At the blind end of a worm's carrier, two 6 x 17 x 6 angular contact bearings need 100 N of preload, applied to the nearer outer ring and then locked.

Zero is that ring's outer face. The carrier's end face is 5 mm outward, and its M18 x 1 thread runs from there to 0.5 mm past zero, where the last turns are not full. The outer ring is solid from 14 to 17 mm diameter. The inner ring and the shaft's end both finish at zero, and both turn, at up to 240 rpm.

The adjuster has to finish level with the carrier's end or below. The key that sets it comes in through a 10.5 mm hole on the same axis and has two 2 mm pins. Thrust reaches 480 N in a stall. Greased, indoors, 200 a year.

With 5 mm of depth and full thread missing near the bearing, an ordinary threaded disc could jam in the tap's run-out before it loads the ring. So the inner end is a plain nose, 16.6 mm across and 0.8 mm long, which passes inside the thread and reaches the ring first. Thread and bearing face are cut in one chucking, so that the ring is pressed evenly.

The face is hollowed 14 mm across and 0.5 mm deep. It therefore presses only on the solid outer ring and clears the turning shaft and inner ring. Over all it is 5 mm long, level with the carrier's end.

The key has to pass a 10.5 mm hole. Two 2 mm holes on a 7 mm circle span 9 mm, so they can be reached. They are 2.5 mm deep, and the disc stays closed, which keeps grease in. Free-cutting steel is ample for 480 N on an 18 mm thread. Low-strength thread locker, put on that thread before the plug goes in, locks the preload once it is set.

The part in build123d (millimetres):

```python
"""Bearing plug. Z runs outward from the face that bears on the outer ring."""

import math
from build123d import *

DRILL_POINT = 140
LEAD_IN = 0.5
NUT_PIN_D = 2
NUT_PIN_DEPTH = 2.5
SMALL_OUTER = 14
BEARING_PLUG_D = 18
BEARING_PLUG_L = 5
BEARING_PLUG_NOSE = 16.6
BEARING_PLUG_PCD = 7
BEARING_PLUG_NOSE_L = 0.8  # a plain nose reaches the outer ring while the plug's thread is still clear of the tap's run-out
UP = (Align.CENTER, Align.CENTER, Align.MIN)
DOWN = (Align.CENTER, Align.CENTER, Align.MAX)


def polar(radius, angle):
    return radius * math.cos(math.radians(angle)), radius * math.sin(math.radians(angle))


def circle_of(pcd, start=0, count=4):
    return [polar(pcd / 2, start + 360 * k / count) for k in range(count)]


BEARING_PLUG_HOLES = circle_of(BEARING_PLUG_PCD, count=2)


def level(z):
    return Plane.XY.offset(z)


def from_below(z):
    return Plane((0, 0, z), x_dir=(1, 0, 0), z_dir=(0, 0, -1))


def point_length(d):
    return d / 2 / math.tan(math.radians(DRILL_POINT / 2))


def bore(d, depth):
    Cylinder(d / 2, depth, align=DOWN, mode=Mode.SUBTRACT)


def drill(d, depth):
    bore(d, depth)
    with Locations((0, 0, -depth)):
        Cone(0, d / 2, point_length(d), align=DOWN, mode=Mode.SUBTRACT)


with BuildPart() as p:
    with Locations(level(BEARING_PLUG_NOSE_L)):
        Cylinder(BEARING_PLUG_D / 2, BEARING_PLUG_L - BEARING_PLUG_NOSE_L, align=UP)
    chamfer(p.edges().filter_by(GeomType.CIRCLE), (BEARING_PLUG_D - BEARING_PLUG_NOSE) / 2)
    Cylinder(BEARING_PLUG_NOSE / 2, BEARING_PLUG_NOSE_L, align=UP)
    with Locations(from_below(0)):
        bore(SMALL_OUTER, LEAD_IN)
    with Locations(level(BEARING_PLUG_L)), Locations(*BEARING_PLUG_HOLES):
        drill(NUT_PIN_D, NUT_PIN_DEPTH)

result = p.part
```
